A robot's foot hangs from its ankle block by two of these, one in front and one behind. I need the design for the piece, twenty a year.

Take the ankle's roll axis as datum and the horn's face as zero depth. The horn is 28 across, with eight M2.5 threads on a 22 mm circle and a 10 mm pilot. The foot plate's top lies 59.1 mm below the axis. It is 43 wide and ends level with the horn's face. Screws come up through it at 13 mm either side of the centre, 8.1 mm in from that face, and need M2.5 threads. The ankle block rolls 90 degrees each way and sweeps a 51 mm radius.

The foot carries 80 N, and the servo stalls at 5.5 N m. At full toe-down the rear piece's outer face also meets a stop rod 23 mm below the axis, with 239 N.

Horn and foot plate stand at right angles, so this is an L: 1.9 mm 5052, laser-cut and folded once. The flange turns in under the ankle block, where the foot plate is. It is 16 mm deep, with two press nuts in 4.2 mm holes 10 mm from the outer face. The nuts' tops stay about 5 mm outside the block's 51 mm sweep.

The upper end is a 28 mm eye that matches the horn, with all eight holes and a 10.4 mm hole over the pilot. From there the sides run straight out to 40 mm at the foot, just inside the foot plate's 43.

The stop rod sets the hardest case. Its 239 N acts 9 mm below the horn's edge, where the plate is 31 mm wide: 2.15 N m on 18.8 mm³ is 114 MPa, against about 190 at yield. So the common sheet is enough without a rib.

The model, in CadQuery:

```python
"""Foot upright. z = 0 lies on the horn; the flange folds in under the ankle block."""

import math
import cadquery as cq

T = 1.9  # the 2 mm sheet in the shop's gauge
BEND_R = 2
BEND = BEND_R + T  # outside radius
PLATE = 4
FLANGE, FLANGE_HOLE = 16, 10  # a flange with press nuts, and their row, from the outer face
CLEAR = {2: 2.2, 2.5: 2.7, 3: 3.2}
NUT_HOLE = 4.2  # for self-clinching nuts and standoffs
LARGE = dict(horn_d=28, circle=22, screw=2.5, centre_hole=10.4)
ANKLE = 65
EYE_R = LARGE["horn_d"] / 2
UPRIGHT_W = 40
FOOT_SCREW_X = 13


def both(points):
    """The points and their mirror images across x = 0."""
    return [(s * x, y) for x, y in points for s in (1, -1)]


def polar(r, angle):
    return r * math.cos(math.radians(angle)), r * math.sin(math.radians(angle))


def horn_points(servo):
    """A horn's eight holes."""
    return [polar(servo["circle"] / 2, 22.5 + 45 * k) for k in range(8)]


def tangent(point, r, turn):
    """Where a line from the point touches a circle about the origin."""
    return polar(r, math.degrees(math.atan2(point[1], point[0]) + turn * math.acos(r / math.hypot(*point))))


UPRIGHT_H = ANKLE - T - PLATE
UPRIGHT_NUTS = both([(FOOT_SCREW_X, T - FLANGE_HOLE)])

corner = (UPRIGHT_W / 2, BEND - UPRIGHT_H)
touch = tangent(corner, EYE_R, 1)

# The folded sheet, seen from the side
sheet = (
    cq.Workplane("YZ")
    .moveTo(EYE_R + 1, T)
    .lineTo(BEND - UPRIGHT_H, T)
    .tangentArcPoint((-BEND, -BEND))
    .lineTo(-UPRIGHT_H, T - FLANGE)
    .lineTo(T - UPRIGHT_H, T - FLANGE)
    .lineTo(T - UPRIGHT_H, -BEND_R)
    .tangentArcPoint((BEND_R, BEND_R))
    .lineTo(EYE_R + 1, 0)
    .close()
    .extrude(UPRIGHT_W, both=True)
)

# The outline from the front, with the horn's holes
front = (
    cq.Workplane("XY")
    .moveTo(corner[0], -ANKLE)
    .lineTo(*corner)
    .lineTo(*touch)
    .threePointArc((0, EYE_R), (-touch[0], touch[1]))
    .lineTo(-corner[0], corner[1])
    .lineTo(-corner[0], -ANKLE)
    .close()
    .pushPoints(horn_points(LARGE))
    .circle(CLEAR[LARGE["screw"]] / 2)
    .pushPoints([(0, 0)])
    .circle(LARGE["centre_hole"] / 2)
    .extrude(FLANGE, both=True)
)

nut_holes = (
    cq.Workplane("XZ", origin=(0, -UPRIGHT_H, 0))
    .pushPoints(UPRIGHT_NUTS)
    .circle(NUT_HOLE / 2)
    .extrude(BEND, both=True)
)

result = sheet.intersect(front).cut(nut_holes)
```
